Two chains lift a truck's fork carriage. Each pulls upward on one of these lugs, behind the carriage plate.

- **Datum:** rear face of the carriage plate for x, rearward; truck's centreline for y; floor for z, forks down.
- **Chain:** its anchor is an M16 bolt, upright, at x = 58, y = 90, with nuts 24 mm across flats.
- **Carriage plate:** 40 mm thick, solid from z = 172 to 257 here, with a window above.
- **Passing parts:** as the carriage rises, a fixed plate passes that fills y = 0 to 63, and everything beyond x = 98. A cable 14 mm thick runs at y = 128, so its near side is at y = 121.
- **Load:** 11 kN with the rated load; 14.1 kN at the hydraulic relief. If one chain breaks, the other lug takes 28.2 kN and must not yield.
- **Number:** 300 a year.

The broken chain sizes this part. 28.2 kN at 58 mm from the plate bends the root by 1.64 kN m. The passing parts leave only 58 mm of width, so I take 46, from y = 67 to 113, which clears the fixed plate by 4 mm and the cable by 8.

With that width the thickness has to do the work. At 20 mm the root would see 533 MPa and yield. At 30 mm it sees 237, against 345 for S355 of that thickness, and 119 at the relief with both chains whole.

The lug is therefore a flat tongue, cut from 30 mm plate and welded to the carriage at z = 207 to 237, where the plate is solid and 20 mm remain below the window. It is 81 mm long. The end is rounded about the 17.5 mm bolt hole, so it stops at x = 81, 17 mm short of the passing plate. The nuts bear fully on its faces.

The part in FreeCAD (millimetres):

```python
"""Chain lug. Here x runs forward, with the carriage plate's rear face at x = 960; y is from the bolt's axis, z from the floor. chain_lug_y gives only the width."""

import FreeCAD as App
import Part
from FreeCAD import Vector

lift_x = 845
chain_radius = 57
anchor_bolt = 16
carriage_x = (960, 1000)
chain_lug_y, chain_lug_z = (68, 114), (207, 237)
CLEAR = {3: 3.4, 4: 4.5, 5: 5.5, 6: 6.6, 8: 9, 10: 11, 12: 13.5, 16: 17.5, 20: 22}

front_chain = lift_x + chain_radius

half, thick = (chain_lug_y[1] - chain_lug_y[0]) / 2, chain_lug_z[1] - chain_lug_z[0]
rear = front_chain - half
lug = Part.makeBox(carriage_x[0] - rear, 2 * half, thick, Vector(rear, -half, chain_lug_z[0]))
corners = [e for e in lug.Edges if abs(e.CenterOfMass.x - rear) < 1e-3 and abs(e.Length - thick) < 1e-3]
lug = lug.makeFillet(half - 1, corners)
lug = lug.cut(Part.makeCylinder(CLEAR[anchor_bolt] / 2, thick, Vector(front_chain, 0, chain_lug_z[0])))

result = lug
Part.show(result)
```
